Where a slider passes under its axis's sealing strip, small rollers lift the strip off the covers and lay it down again. Each turns on a fixed steel pin of 2 mm between two walls 33 mm apart, and guides a stainless strip 32 mm wide and 0.1 mm thick that passes at up to 500 mm/s. Two rollers carry the strip from below and must lift it 5 mm clear of the covers, with the roller in that gap; the other two hold it down from above, with their undersides 0.5 mm over the covers. The strip's light spring force is the only load, chips are mostly kept out but grease may be absent, and with four in each robot 800 are needed a year.

The roller must run dry on steel and leave the strip unscratched, which suits acetal. It is round and small, so it is turned from rod, and no mould has to be paid for.

It is 4 mm across, which leaves 1 mm of the 5 mm gap between a lifting roller and the covers. The rollers that lay the strip down clear it by 0.4 mm where it lies flat. At 500 mm/s it turns at 0.5 / (π × 0.004) = 40 revolutions a second, and its bore slides on the pin at about 0.25 m/s.

The bore is 2.1 mm, loose enough to turn freely on a 2 mm pin, with 0.95 mm of wall round it. At 32.2 mm long, it supports the strip over nearly its full width and keeps 0.4 mm from each wall. The ends are chamfered 0.2 mm.

The model, in CadQuery:

```python
"""X roller."""

import cadquery as cq

ROLLER_D = 4
ROLLER_BORE = 2.1
ROLLER_PLAY = 0.4


class Module:
    """The sizes of one linear module, and those that follow from them."""

    def __init__(m, strip):
        m.throat = strip + 1
        m.roller_l = m.throat - 2 * ROLLER_PLAY


X = Module(strip=32)
m = X

result = (
    cq.Workplane("XY")
    .circle(ROLLER_D / 2)
    .extrude(m.roller_l / 2, both=True)
    .edges("%CIRCLE")
    .chamfer(0.2)
    .faces(">Z")
    .workplane(origin=(0, 0, 0))
    .hole(ROLLER_BORE)
)
```
